The mowing head swings on a cross shaft held in the two chassis sides. This part is the seat for one end of that shaft, 600 a year.

From the machine's centre, the side plate lies between 320.2 and 325 mm, with a 45.4 mm hole. The shaft's journal is 24.8 mm and its end lies at 337 mm, where a 36 mm washer is bolted to it. Inboard, the flange of the head arm's bush ends at 314 mm and turns past this part.

The shaft doesn't turn in normal use. The worst load is 4 kN across it, from lift and belts. Both seats must line up although the chassis is a weldment, and the shaft must slide out for service.

Alignment decides this part. A bore finished before welding would end up out of line with its partner 650 mm away. So the boss is a plain ring of weldable S235, turned and bored from bar, and the two bores are reamed in line to 25 mm once the chassis is welded. The 24.8 mm journal keeps 0.2 mm of play for what is left.

Until then the bore is 24 mm, with chamfers of 1.1 mm, since a bore of 25 mm would leave nothing to cut after welding. The smaller bore gives 0.5 mm a side for a boring bar through both bosses and then the reamer, and 0.6 mm of each chamfer remains.

It is 45 mm in diameter, which leaves a 10.5 mm wall for welding, and 10 mm after reaming. Its length of 22.5 mm runs from 314.5 to 337 mm. That keeps 0.5 mm off the turning bush flange and ends flush with the shaft, under the washer. At 4 kN the bore carries 4000 / (24.8 × 22.5) = 7 MPa. The 0.6 mm that remains of the bore's chamfers leads the shaft in. The bore is masked when the chassis is coated.

The model, in OpenSCAD:

```openscad
// Pivot boss. z runs outward along the shaft from the inboard end, 314.5 mm from the machine's centre.

$fn = 96;

// the bore once both are reamed in line after welding, and what is left to cut a side
PIVOT_D = 25;
REAM_STOCK = 0.5;
PIVOT_BOSS_D = 45;
PIVOT_BOSS_L = 22.5;

outside = PIVOT_BOSS_D;
inside = PIVOT_D - 2 * REAM_STOCK;
length = PIVOT_BOSS_L;
edge = 0.6;
bore_edge = edge + REAM_STOCK;  // the bore's, deep enough to outlast reaming

rotate_extrude()
    polygon([
        [inside / 2 + bore_edge, 0],
        [outside / 2 - edge, 0],
        [outside / 2, edge],
        [outside / 2, length - edge],
        [outside / 2 - edge, length],
        [inside / 2 + bore_edge, length],
        [inside / 2, length - bore_edge],
        [inside / 2, bore_edge]
    ]);
```
